When a battery is shoved home, its two contact blades are pushed backwards with up to 100 N together, and something behind them has to hold. The blades come through the flat end of a plastic socket 7 mm either side of its middle, and each continues there as a brass foot, 6 mm wide and 0.8 mm thick, that runs outward to 24 mm. Screws of 2.2 mm pass through the feet 14 mm from the middle into the 7 mm end wall; the last 5 mm of each foot must stay free for a soldered lead. The poles carry the battery's 12 V ahead of the main fuse and must not be bridged. One is needed per robot, 40 a year.

I treat it as a short beam held by the two screw heads, 28 mm apart. Each blade pushes with 50 N at 7 mm from its screw, so the bending moment is 350 N mm. A section 10 mm wide and 6 mm thick has 60 mm³, which gives 5.8 MPa, low enough for printed PETG. I print it solid on its back, so the layers run from screw to screw and the bending does not pull them apart.

It is 36 mm long, so it lies right behind both blades and leaves 6 mm of each foot free for solder. The holes are 2.4 mm. Between the poles, a rib 12.4 mm wide stands 0.5 mm down towards the socket, as a barrier against a stray strand of wire. It is thinner than the 0.8 mm feet, so the screws clamp brass and not the rib.

CAD program (build123d, mm):

```python
"""Contact cover. Lies on both blades' feet, right behind the blades, between their two screws; the feet's ends stand out for the leads."""

from build123d import *

M2_CLEAR = 2.4
BLADE_Y = 7
BLADE_T = 0.8
BLADE_HOLE = 7
COVER_L, COVER_W, COVER_T, COVER_RIB = 36, 10, 6, 0.5  # bridges both blades and takes the plugging force
HIGH = (Align.CENTER, Align.CENTER, Align.MAX)
SIDES = (-1, 1)


def pierce(seats, d):
    """Holes in a flat sketch, under these seats."""
    with Locations(*[(s.position.X, s.position.Y) for s in seats]):
        Circle(d / 2, mode=Mode.SUBTRACT)


with BuildPart() as cover:
    with BuildSketch():
        RectangleRounded(COVER_L, COVER_W, 2)
        pierce([Pos(side * (BLADE_Y + BLADE_HOLE), 0) for side in SIDES], M2_CLEAR)
    extrude(amount=COVER_T)
    Box(2 * (BLADE_Y - BLADE_T), COVER_W, COVER_RIB, align=HIGH)  # stands between the two poles

result = cover.part
```
